A robot's clamp head grips a row of cartons between two jaws. This is the jaw that stands still. Heights are measured down from the top of the beam that holds it.

1. The beam is 90 mm high. It ends 160 mm from the jaw's middle, on the side away from the second jaw. It has two M8 threads at ±130 mm, 28.75 mm down.
2. The clamp's air cylinder bears on the jaw's other face, centred 52 mm down. Its four M8 screws, on a 46.5 mm square, pass through beam and jaw.
3. The cartons are 150 mm high and stand on rollers 465 mm down. The jaw must not touch the rollers.
4. The clamp force is 1057 N. Cartons in a row vary slightly.
5. A second jaw hangs alongside, with its middle 720 mm away.
6. The robot carries it, so keep it light. 40 a year.

I use a flat 10 mm aluminium plate, 640 mm wide, which leaves 80 mm to the next jaw. It hangs to 435 mm, 30 mm above the rollers, and so covers the cartons' upper 120 mm.

The clamp force acts about 285 mm below the beam's lower edge, which backs only 480 mm of the plate's width. There the plate sees 1057 x 285 / 8,000 = 38 N/mm² on average. The force lies 80 mm off the middle of the backed width, which can double this to about 75 N/mm² at the beam's end. Aluminium 6061-T6 yields at about 240 N/mm², so the plate needs no ribs. It bends some 3 mm, and more at the end that the beam doesn't back.

Fifteen slots, 10 mm wide and 150 mm long, part the lower edge into fingers 30 mm wide, with 35 mm ones at the ends. Each finger gives about 0.14 mm per 100 N by itself, so a slightly larger carton takes less of the force from its neighbours.

The outline and slots are one laser cut. Six 9 mm holes take the beam's and the cylinder's screws.

The model, in FreeCAD:

```python
"""Fixed jaw. x = 0 is its middle, and z = 0 lies 115 mm above the beam's top."""

import FreeCAD as App
import Part
from FreeCAD import Vector

CLEAR = {3: 3.4, 4: 4.5, 5: 5.5, 6: 6.6, 8: 9, 10: 11, 12: 13.5, 16: 17.5, 20: 22}
FRONT = Vector(0, -1, 0)
BOTH = (-1, 1)
ADAPTOR_HIGH = 100
HEAD_PLATE = (1040, 420, 15)
HEAD_UNDER = -ADAPTOR_HIGH - HEAD_PLATE[2]
HEAD_BEAM = (50, 90)
HEAD_BEAM_Y = (HEAD_BEAM[0] - HEAD_PLATE[1]) / 2
JAW_WIDE = 640
JAW_LOW = -550
JAW_T = 10
JAW_SLOTS = 15
JAW_SLOT = (10, 150)
JAW_SCREWS = 130
FIXED_JAW_Y = HEAD_BEAM_Y + HEAD_BEAM[0] / 2 + JAW_T  # the gripping face
JAW_CYLINDER, JAW_CYLINDER_Z = (65.5, 125, 16, 46.5, 8, 10, 16), HEAD_UNDER - 52  # ISO 21287, bore 50; square, length, rod, screws' pitch and size, rod's thread and its depth


def square(across, along, centre):
    """Four places on a rectangle."""
    return [centre + Vector(i * across / 2, 0, j * along / 2) for i in BOTH for j in BOTH]


def block(x, y, z):
    """A box between the limits x, y and z."""
    return Part.makeBox(max(x) - min(x), max(y) - min(y), max(z) - min(z), Vector(min(x), min(y), min(z)))


CYLINDER_SCREWS = square(JAW_CYLINDER[3], JAW_CYLINDER[3], Vector(0, FIXED_JAW_Y, JAW_CYLINDER_Z))
FIXED_JAW_SCREWS = [Vector(s * JAW_SCREWS, FIXED_JAW_Y, JAW_CYLINDER_Z + JAW_CYLINDER[3] / 2) for s in BOTH]


def jaw_plate(y, top):
    """Slits part its lower edge into fingers, which follow cartons of uneven size."""
    plate = block((-JAW_WIDE / 2, JAW_WIDE / 2), (y, y + JAW_T), (JAW_LOW, top))
    slits = []
    for k in range(JAW_SLOTS):
        x = (k + 1) * JAW_WIDE / (JAW_SLOTS + 1) - JAW_WIDE / 2
        slits.append(block((x - JAW_SLOT[0] / 2, x + JAW_SLOT[0] / 2), (y, y + JAW_T), (JAW_LOW, JAW_LOW + JAW_SLOT[1])))
    return plate.cut(Part.makeCompound(slits))


jaw = jaw_plate(FIXED_JAW_Y - JAW_T, HEAD_UNDER - 10)
for place in FIXED_JAW_SCREWS + CYLINDER_SCREWS:
    jaw = jaw.cut(Part.makeCylinder(CLEAR[8] / 2, JAW_T, place, FRONT))

result = jaw
Part.show(result)
```
